Wires leave a cable tube in the middle of a robot joint and must be tied there, on the joint's axis, so that they twist without swinging. They must also be kept off an encoder ring, 38 mm across, round the tube's end. The part rests on two M3 standoffs at radius 48.5 mm, at 45° and 315°; take their tops as z = 0. Further standoffs screw down through it. The tube's 14 mm mouth ends 4.8 mm below. The bundle of wires is 4 mm across. Plugs on the circuit board at radius 30, at 0°, 105° and 270°, rise up to 6 mm above z = 0 and must stay free to unplug. Only the wires' light pull acts on it. Build 9,000 a year.

The job needs a shield and a post for the cable tie, and one sheet gives both. I stamp it from 1.52 mm 5052-H32, which bends without cracking, in a progressive die, and tumble it so that no edge cuts a wire.

A disc 42 mm across covers the encoder ring with 2 mm to spare. Two arms, 9 mm wide, run to the standoffs and pass between the plugs; the rest of the board stays open.

The wires rise through a window of 12 × 17.5 mm. The metal for the tie's post comes out of that window: a tab 4 mm wide, bent up with an inner radius of one sheet thickness. Its face stands 2 mm off the axis, so a 4 mm bundle tied to it lies exactly on the axis. The tab ends in a head 6 mm wide, which keeps the tie from slipping off.

The part in CadQuery (millimetres):

```python
"""Large guard plate. Keeps the wires off the encoder; they are tied to the tab that is bent up out of its window."""

from math import cos, hypot, radians, sin
import cadquery as cq

CLEAR = {3: 3.4, 4: 4.5, 6: 6.6}
PLATE_T = 1.52
PLATE_ARM, WINDOW, BUNDLE_R = 9, (12, 17.5), 2  # guard plates
TAB_W = 4
TAB_L = 11.5
TAB_HEAD = (6, 2)
TAB_ROOT, TAB_FOOT = -BUNDLE_R - 2 * PLATE_T, 2 * PLATE_T  # where its bend starts and ends

guard_r = 21
post_r, posts = 48.5, (45, 315)


def polar(r, angle):
    return r * cos(radians(angle)), r * sin(radians(angle))


def guard_plate_blank():
    plate = cq.Workplane("XY").circle(guard_r).extrude(PLATE_T)
    for a in posts:
        arm = cq.Workplane("XY").pushPoints([polar(post_r / 2, a)]).slot2D(post_r + PLATE_ARM, PLATE_ARM, a).extrude(PLATE_T)
        plate = plate.union(arm)
    plate = (
        plate.edges("|Z")
        .filter(lambda e: hypot(e.Center().x, e.Center().y) < guard_r + 1 and abs(e.Center().y) > 1)
        .fillet(2)
    )
    window = (
        cq.Workplane("XY")
        .box(*WINDOW, PLATE_T, centered=(True, False, False))
        .edges("|Z")
        .fillet(1.5)
        .translate((0, TAB_ROOT - 1, 0))
    )
    holes = cq.Workplane("XY").pushPoints([polar(post_r, a) for a in posts]).circle(CLEAR[3] / 2).extrude(PLATE_T)
    return plate.cut(window).cut(holes)


front, rear = -BUNDLE_R, -BUNDLE_R - PLATE_T
end = TAB_FOOT + TAB_L

knee = (
    cq.Workplane("YZ")
    .moveTo(TAB_ROOT - 1, 0)
    .lineTo(TAB_ROOT, 0)
    .tangentArcPoint((front, TAB_FOOT), relative=False)
    .lineTo(front, end - TAB_HEAD[1])
    .lineTo(rear, end - TAB_HEAD[1])
    .lineTo(rear, TAB_FOOT)
    .tangentArcPoint((TAB_ROOT, PLATE_T), relative=False)
    .lineTo(TAB_ROOT - 1, PLATE_T)
    .close()
    .extrude(TAB_W / 2, both=True)
)

head = (
    cq.Workplane("XY")
    .box(TAB_HEAD[0], PLATE_T, TAB_HEAD[1], centered=(True, False, False))
    .edges("|Y")
    .fillet(0.8)
    .translate((0, rear, end - TAB_HEAD[1]))
)

result = guard_plate_blank().union(knee).union(head)
```
